Between a slewing bearing and the turning plate above it, a robot needs a hub that joins both to a ring gear. Heights count from the top of the bearing's inner ring. That ring has a 55 mm bore and eight M5 threads on a 65 mm circle; the outer ring starts at 85.5 mm diameter, ends level with it and stands still. The gear has a 124 mm bore, six M6 threads on a 139 mm circle, and its top face at +3.5 mm; it must run true to the bearing. The plate's underside lies at +6.5 mm, with an 80.6 mm hole in the middle. A 16 mm slip ring rotor comes up the centre, turned by a 44 mm disc that rests at −2 mm on two M3 screws 32 mm apart. The hub passes 650 N, 60 Nm of tilt and up to 60 Nm of drive torque. 1,000 are needed a year.

Any runout between bearing and gear becomes varying backlash, so the two pilots decide the process. Both are turned in one chucking from a slug of 6061-T6: 54.96 mm for the bearing's bore, 6 mm deep, and 123.9 mm for the gear.

The hub bears on the inner ring out to 78 mm diameter. Beyond that its underside is relieved by 1 mm, so it can't rub on the outer ring.

Its flange, 152 mm across, is only 3 mm thick. It needs no more, because it is clamped between plate and gear by the six M6 screws that pass through it. An 80 mm spigot enters the plate's hole, and the eight M5 screws to the bearing are reached from above inside it.

A 46 mm well with its floor at −2 mm takes the driving disc. The floor is 4 mm thick, with the two M3 threads and a 22 mm hole that leaves the rotor 3 mm all round.

CAD program (OpenSCAD, mm):

```openscad
// Turret hub.

$fn = 96;

eps = 0.01;

RUNNING = 0.04;
SLEW_BORE = 55;
SLEW_INNER = circle(65, 8, 22.5);
GEAR_BORE = 124;
GEAR_SCREWS = circle(139, 6);
HUB_RISE = 6.5;
HUB_FLANGE = 3;
HUB_OD = 152;
HUB_SPIGOT = 80;
HUB_PILOT = 6;
ROTOR_HOLE = 22;
FORK_SCREWS = [[16, 0], [-16, 0]];
FORK_THREAD = 3;
CLEARANCE_M5 = 5.5;
CLEARANCE_M6 = 6.6;

TURRET_HUB_UNDER = [
    [SLEW_BORE / 2 - 0.6, -HUB_PILOT],
    [(SLEW_BORE - RUNNING) / 2, 0.6 - HUB_PILOT],
    [(SLEW_BORE - RUNNING) / 2, 0],
    [39, 0],
    [39, 1],
    [GEAR_BORE / 2 - 0.05, 1],
    [GEAR_BORE / 2 - 0.05, HUB_RISE - HUB_FLANGE],
    [HUB_OD / 2, HUB_RISE - HUB_FLANGE],
    [HUB_OD / 2, HUB_RISE]
];
TURRET_HUB_TOP = HUB_RISE + 3;
TURRET_HUB_WELL = 46;
TURRET_HUB_FLOOR = -2;
TURRET_HUB_OVER = [
    [HUB_SPIGOT / 2, HUB_RISE],
    [HUB_SPIGOT / 2, TURRET_HUB_TOP - 0.5],
    [HUB_SPIGOT / 2 - 0.5, TURRET_HUB_TOP]
];
TURRET_HUB_INSIDE = [
    [TURRET_HUB_WELL / 2, TURRET_HUB_TOP],
    [TURRET_HUB_WELL / 2, TURRET_HUB_FLOOR],
    [ROTOR_HOLE / 2, TURRET_HUB_FLOOR],
    [ROTOR_HOLE / 2, 1 - HUB_PILOT],
    [ROTOR_HOLE / 2 + 1, -HUB_PILOT]
];

// Points evenly spaced on a pitch circle.
function circle(diameter, count, start = 0) = [
    for (k = [0 : count - 1])
        let (a = start + 360 * k / count)
        diameter / 2 * [cos(a), sin(a)]
];

// Through holes between two levels.
module drilled(d, points, bottom, top) {
    for (p = points)
        translate([p[0], p[1], bottom - eps])
            cylinder(d = d, h = top - bottom + 2 * eps);
}

// A solid of revolution about z from [radius, z] corners.
module turned(profile) {
    rotate_extrude($fn = 360)
        polygon(profile);
}

difference() {
    turned(concat(TURRET_HUB_UNDER, TURRET_HUB_OVER, TURRET_HUB_INSIDE));

    drilled(CLEARANCE_M5, SLEW_INNER, 0, TURRET_HUB_TOP);
    drilled(CLEARANCE_M6, GEAR_SCREWS, HUB_RISE - HUB_FLANGE, HUB_RISE);
    drilled(FORK_THREAD, FORK_SCREWS, -HUB_PILOT, TURRET_HUB_FLOOR);
}
```
